A floor robot's right wheel hangs on this arm, with its motor and gears. Datum: the axle, and a plane 2.5 mm outboard of the wheel.

- Pivot: 3 mm pin, 68 mm forward and 4 mm below; housing cheeks 31 mm inboard and 2.1 mm outboard.
- Gears on 2 mm pins 21.6 and 36.6 mm from the axle, motor at 51.6 mm, on a line rising 15° forward. They fill 1.9 to 14.1 mm outboard; tip radius 17.4 mm at the axle, 12.4 mm elsewhere.
- Axle bush: 12 × 6 mm.
- Cover: on the gear case, 14.5 mm outboard; holds the gear pins' outer ends. Four 2.2 mm tapping screws: two on the gears' line, 62.2 mm forward and 21.2 mm behind the axle, and two 16.5 mm to either side of that line, 26 mm along it.
- Motor: 24.4 × 25 mm, inboard, two M2.5 screws 17 mm apart.
- Spring: 13 N rearward, 59 mm forward, 31 mm up, 8 mm outboard.
- Stops: 1.5° up, a face 23.4 mm above the axle; 22° down, a rib 48.9 mm forward, 28 to 38 mm up, 4.4 mm inboard.
- Worst load: 30 N up at the wheel, 10.8 mm inboard.
- 100,000 a year.

Gear centres, bush and pivot must hold their places without adjustment, so one ABS moulding carries them all.

Outboard is an open gear case 14.5 mm deep on a 1.8 mm plate. Its wall clears the axle gear's tips by about 0.9 mm. The bush is pressed into a 16 mm boss, and the gear pins are pressed into the plate.

Inboard, a sleeve 19 mm long surrounds the motor, whose two screws go through the plate. The pivot barrel is 8 mm across and runs from 30.6 mm inboard to the plate's outer face. Off the stops, the wheel's load falls within that length. The spring pulls further out and the upper stop presses near the outer end, so the barrel's length also keeps the arm from tilting. The barrel's bore has draft for the mould, and the pin runs on three straight lands.

A 4.1 mm peg holds the spring. A horn joined to the sleeve meets the lower stop, and a lug 21.5 mm above the axle meets the upper one. Everything points inboard or outboard, so the mould needs no slides.

CAD program (FreeCAD, mm):

```python
"""Right wheel arm. The axle is the origin, x points rearward and z outboard.
It is drawn as the left arm, with y up, and mirrored at the end, so the result's y points down."""

import FreeCAD as App
import Part
from FreeCAD import Vector
from math import acos, atan2, cos, degrees, radians, sin, tan


def polar(r, angle, about=Vector(0, 0, 0)):
    return about + Vector(r * cos(radians(angle)), r * sin(radians(angle)), 0)


THIN = 1.8
DRAFT, STEEP = 1, 0.6
TIGHT = 0.03
KEYED = 0.08
BIG, SMALL = 2.9, 2.2
PILOT = {BIG: 2.3, SMALL: 1.75}
ARM_Y = 125
FINE = 0.5
COARSE = 0.8
PINION = 12
WHEEL_TEETH, AXLE_TEETH = 48, 42
STAGE, LAST_STAGE = FINE * (PINION + WHEEL_TEETH) / 2, COARSE * (PINION + AXLE_TEETH) / 2
TRAIN_ANGLE = 165
SECOND_AT, FIRST_AT, MOTOR_AT = (polar(LAST_STAGE + k * STAGE, TRAIN_ANGLE) for k in range(3))
AXLE_AT = Vector(0, 0, 0)
PIVOT_AT = Vector(-68, -4, 0)
HORN_AT = Vector(-64, 34, 0)
PEG_AT = Vector(-59, 31, 0)
STOP_LUG = 21.5
CASE_H, LAYERS = 14.5, (2.2, 5.3, 9.1)
ARM_SCREWS = [polar(10.6, TRAIN_ANGLE, MOTOR_AT), *[polar(16.5, TRAIN_ANGLE + a, polar(26, TRAIN_ANGLE)) for a in (90, -90)], polar(21.2, -15)]
WHEEL_MOTOR_HOLES = [polar(8.5, TRAIN_ANGLE + a, MOTOR_AT) for a in (90, -90)]
BUSH_D = 12
BUSH_L = 6
SPOT = 0.3
HOOD_Y = (92, 126.9)
PEG_D = 4


def inset(z0, z1, draft):
    return abs(z1 - z0) * tan(radians(draft))


def rect(x0, x1, y0, y1, z):
    return Part.makePolygon([Vector(x0, y0, z), Vector(x1, y0, z), Vector(x1, y1, z), Vector(x0, y1, z), Vector(x0, y0, z)])


def block(x0, x1, y0, y1, z0, z1, draft):
    """A block from z0, where it has full size, to z1; the draft narrows it on the way."""
    d = inset(z0, z1, draft)
    return Part.makeLoft([rect(x0, x1, y0, y1, z0), rect(x0 + d, x1 - d, y0 + d, y1 - d, z1)], True, True)


def disc(d, at, z0, z1, draft=0):
    """A round from z0, where it has diameter d, to z1; the draft narrows it on the way."""
    base, way = at + Vector(0, 0, z0), Vector(0, 0, z1 - z0)
    if not draft:
        return Part.makeCylinder(d / 2, abs(z1 - z0), base, way)
    return Part.makeCone(d / 2, d / 2 - inset(z0, z1, draft), abs(z1 - z0), base, way)


def discs(points, d, z0, z1, draft=0):
    return [disc(d, at, z0, z1, draft) for at in points]


def belted(circles, z, narrower=0):
    """The outline of a band laid round circles (centre, radius)."""
    outermost = [max(circles, key=lambda c: c[0].x * cos(radians(a)) + c[0].y * sin(radians(a)) + c[1]) for a in range(360)]
    circles = [c for k, c in enumerate(outermost) if c is not outermost[k - 1]]
    spans = list(zip(circles, circles[1:] + circles[:1]))
    ways = [degrees(atan2(b.y - a.y, b.x - a.x) - acos((ra - rb) / (b - a).Length)) for (a, ra), (b, rb) in spans]
    up = Vector(0, 0, z)
    edges = []
    for k, ((a, ra), (b, rb)) in enumerate(spans):
        ra, rb = ra - narrower, rb - narrower
        edges.append(Part.makeCircle(ra, a + up, Vector(0, 0, 1), ways[k - 1], ways[k - 1] + (ways[k] - ways[k - 1]) % 360))
        edges.append(Part.LineSegment(polar(ra, ways[k], a + up), polar(rb, ways[k], b + up)).toShape())
    return Part.Wire(edges)


def band(circles, z0, z1, draft=0):
    """A belted solid from z0, where it has full size, to z1; the draft narrows it on the way."""
    if not draft:
        return Part.Face(belted(circles, z0)).extrude(Vector(0, 0, z1 - z0))
    return Part.makeLoft([belted(circles, z0), belted(circles, z1, inset(z0, z1, draft))], True, True)


def make_left_wheel_arm():
    # gear case, with the plate for pivot and spring peg and the lug that meets the upper stop
    arm = band([(AXLE_AT, 20.2), (MOTOR_AT, 14), *[(at, 2.9) for at in ARM_SCREWS]], 0, CASE_H, STEEP)
    arm = arm.multiFuse([
        band([(PIVOT_AT, 4), (MOTOR_AT, 14), (PEG_AT, 3.6), (HORN_AT, 1.3)], 0, THIN),
        block(3, 6.5, 18.5, STOP_LUG, 0, 11, STEEP),
        disc(PEG_D + 0.1, PEG_AT, 0, 14, STEEP),
        band([(PEG_AT, 3.1), (polar(13, 90, MOTOR_AT), 1)], 1, 4.2, DRAFT),
    ]).removeSplitter()
    room = band([(AXLE_AT, 18.3), (polar(26, TRAIN_ANGLE), 14.9), (MOTOR_AT, 12)], CASE_H, THIN, STEEP)
    room = room.cut(discs(ARM_SCREWS, 5.2, CASE_H, THIN, -STEEP))
    arm = arm.cut(room)
    arm = arm.cut(discs(ARM_SCREWS, PILOT[SMALL], CASE_H, 5, STEEP))
    arm = arm.multiFuse([
        disc(BUSH_D + 4, AXLE_AT, 1, BUSH_L, DRAFT),
        disc(4.3, SECOND_AT, 1, LAYERS[1] - 0.2, DRAFT),
        disc(4.3, FIRST_AT, 1, LAYERS[0] - 0.2),
    ]).removeSplitter()

    # motor sleeve, horn and pivot barrel on the inner side
    arm = arm.multiFuse([
        disc(28, MOTOR_AT, 0, -19, STEEP),
        band([(HORN_AT, 1.3), (polar(13, 125, MOTOR_AT), 1.3)], 0, -19, STEEP),
        band([(PIVOT_AT, 1.2), (polar(13, 224, MOTOR_AT), 1.2)], 0, -19, STEEP),
        disc(8, PIVOT_AT, 0, HOOD_Y[0] + 2.4 - ARM_Y, STEEP),
    ]).removeSplitter()
    arm = arm.cut(disc(25, MOTOR_AT, -19, 0, STEEP))
    land = Part.makeBox(3 - 1.57, 0.7, THIN + 31, Vector(1.57, -0.35, -31))
    lands = [land.rotated(Vector(0, 0, 0), Vector(0, 0, 1), a).translated(PIVOT_AT) for a in (90, 210, 330)]
    arm = arm.cut(disc(3.85, PIVOT_AT, -31, THIN, STEEP).cut(lands))  # drafted bore; the pin runs on three straight lands
    arm = arm.cut([
        disc(BUSH_D - KEYED, AXLE_AT, 0, BUSH_L),
        *discs([FIRST_AT, SECOND_AT], 2 - TIGHT, 0, BUSH_L),
        disc(6.2, MOTOR_AT, 0, BUSH_L),
        *discs(WHEEL_MOTOR_HOLES, 2.8, 0, BUSH_L),
    ])
    arm = arm.cut(discs(WHEEL_MOTOR_HOLES, 5.3, THIN, THIN - SPOT))
    return arm.removeSplitter()


part = make_left_wheel_arm()

result = part.mirror(Vector(0, 0, 0), Vector(0, 1, 0))
Part.show(result)
```
